In a 24 V vehicle's power panel, a main fuse and two contactors stand in a row and are wired in series. Each gap between neighbours needs a fixed connection, two per vehicle, 300 a year.

The facing studs of neighbouring units are M6, 26 mm apart, on 15 mm pads at one height. On each unit a plastic ridge rises 10 mm above the pads; its side is 11 mm from the stud's centre, on the side away from the gap. Cable terminals and nuts with spring washers go on top.

The fuse is rated 80 A, so take that as continuous. The panel stands on rubber mounts and shakes a little on the road. Air in the bay can be damp.

The run is short, straight and level, so a flat bar replaces a cable with two crimped ends. I cut it from 3.04 mm copper sheet as an 18 x 44 mm slot shape.

The 18 mm width comes from the ridges: a round end of 9 mm radius leaves 2 mm to them and still covers the 15 mm pad. Beside a 7 mm hole 11 x 3.04 = 33 mm² of copper remain, which is 2.4 A/mm² at 80 A. That is modest for so short a bar between two large terminals.

The holes give the M6 studs 0.5 mm all round, which takes up small errors in how the units are screwed down. Tumbling removes the burrs, and tin keeps the contact faces sound in damp air.

The part in FreeCAD (millimetres):

```python
"""Bus link."""

import FreeCAD as App
import Part
from FreeCAD import Vector

SHEET = 3.04
STUD_X = 18
GEAR_PITCH = 62
LINK_W = 18

span = GEAR_PITCH - 2 * STUD_X
x, r = span / 2, LINK_W / 2
outline = Part.Wire([
    Part.LineSegment(Vector(-x, -r, 0), Vector(x, -r, 0)).toShape(),
    Part.Arc(Vector(x, -r, 0), Vector(x + r, 0, 0), Vector(x, r, 0)).toShape(),
    Part.LineSegment(Vector(x, r, 0), Vector(-x, r, 0)).toShape(),
    Part.Arc(Vector(-x, r, 0), Vector(-x - r, 0, 0), Vector(-x, -r, 0)).toShape(),
])
link = Part.Face(outline).extrude(Vector(0, 0, SHEET))
for hole_x in (-span / 2, span / 2):
    link = link.cut(Part.makeCylinder(7 / 2, SHEET, Vector(hole_x, 0, 0)))

result = link
Part.show(result)
```
